- Upper housing of a robot's upper arm; people also push the arm by it, with up to 17 N, to teach positions.
- Datum: x outward from the robot's main axis, z = 0 at the underside of the arm's metal frame.
- Lower tray: its rim is at z 7, with radius 37 about x 216 and straight sides widening to radius 56 about x −80, cut off at x −72.
- Frame nose: beyond x 202 the metal fills the same outline up to z 21 and stays visible.
- Motor: 42.3 square at x 45, up to z 63.5; its encoder, 22 across, up to z 69.5.
- Carriage: M3 threads at (−66, ±42) in a face at z 23. Its neck leaves rearward within y ±27, below z 21. A cable enters at y −20, up to z 28.
- Front fixing: a hole in the frame's floor, top z 2.5, at (140, 0), for a 2.9 screw from below; a 9 wide slot above it gives access.
- The column's cap edge is at x −74.5.
- 150 a year; ethanol wipes.

The motor's encoder decides the height. The roof peaks at z = 73 and, with a 2 mm wall, passes about 0.75 mm over it. From there it falls gently to both ends and sides.

At 150 a year the hood is cast in polyurethane from a soft tool and painted. It opens downward, and its sides taper by 1.5° to leave the mould.

Two rear corner bosses stand on the carriage at z = 23. M3 screws drop down 6.2 mm tunnels and clamp 4 mm of plastic. In front, an 8 mm post passes through the 9 mm slot to the frame's floor, where one self-tapping screw from below holds it. The pushing hand therefore loads three separated points.

The rear face at x = −72 clears the column's cap by 2.5 mm. It is notched for the carriage's neck, with a taller notch for the cable. At the nose the rim steps up to z = 21.3, just above the visible metal.

The part in CadQuery (millimetres):

```python
"""Arm cover."""

import math
import cadquery as cq

UPPER_L = 216
CHANNEL = 27
CABLE_X = -20
ROOT_X, ROOT_R, ELBOW_R, NOSE_X, FRAME_X, FRAME_H, FLOOR, SEAM, WALL = -72, 56, 37, 202, -62, 21, 2.5, 7, 2
TOP_HOLES = [(-66, -42), (-66, 42)]
COVER_POST = [(140, 0)]


def block(x0, x1, y0, y1, z0, z1):
    return cq.Workplane("XY").box(abs(x1 - x0), abs(y1 - y0), abs(z1 - z0)).translate(((x0 + x1) / 2, (y0 + y1) / 2, (z0 + z1) / 2))


def posts(points, d, start, end):
    return cq.Workplane("XY", origin=(0, 0, start)).pushPoints(points).circle(d / 2).extrude(end - start)


def link(plane, x, r1, r2, length):
    """The outline round a circle at x and one further along x."""
    turn = math.acos((r1 - r2) / length)
    c, s = math.cos(turn), math.sin(turn)
    far = x + length
    return (
        plane.moveTo(x + r1 * c, r1 * s)
        .threePointArc((x - r1, 0), (x + r1 * c, -r1 * s))
        .lineTo(far + r2 * c, -r2 * s)
        .threePointArc((far + r2, 0), (far + r2 * c, r2 * s))
        .close()
    )


def crown(z, along, across):
    """All that lies under a roof with its top at height z, curved by one radius along x and another across."""
    sag = 90**2 / (2 * across)
    return (
        cq.Workplane("YZ")
        .bezier([(-90, along - sag), (0, along + sag), (90, along - sag)])
        .lineTo(90, along - 100)
        .lineTo(-90, along - 100)
        .close()
        .revolve(60, (0, 0, 0), (1, 0, 0))
        .rotate((0, 0, 0), (0, 1, 0), -30)
        .translate((0, 0, z - along))
    )


def arm_hood(inset):
    base = cq.Workplane("XY", origin=(0, 0, SEAM))
    hood = (
        link(base, ROOT_X - 8, ROOT_R - inset, ELBOW_R - inset, UPPER_L - ROOT_X + 8)
        .extrude(70, taper=1.5)
        .cut(block(-200, ROOT_X + 0.85 * inset, -60, 60, 0, 80))
        .intersect(crown(73 - inset, 2300, 240))
    )
    if not inset:
        hood = hood.faces(">Z").edges("not <X").fillet(2)
    return hood


room = arm_hood(WALL).cut(posts(COVER_POST, 8, 0, 80))
for x, y in TOP_HOLES:  # screw bosses in the rear corners
    room = room.cut(block(ROOT_X, x + 5, y - math.copysign(5, y), math.copysign(60, y), FRAME_H + 2, 80))

result = (
    arm_hood(0)
    .cut(room)
    .cut(block(NOSE_X - 0.8, 300, -60, 60, 0, FRAME_H + 0.3))
    .cut(block(ROOT_X, FRAME_X, -CHANNEL, CHANNEL, 0, FRAME_H + 0.5))
    .cut(block(ROOT_X, FRAME_X, CABLE_X - 5, CABLE_X + 5, 0, FRAME_H + 11))  # the cable's way in
    .union(posts(COVER_POST, 8, FLOOR, SEAM))
    .cut(posts(COVER_POST, 2.3, FLOOR, FLOOR + 9))
    .cut(posts(TOP_HOLES, 3.4, 0, 80))
    .cut(posts(TOP_HOLES, 6.2, FRAME_H + 6, 80))
)
```
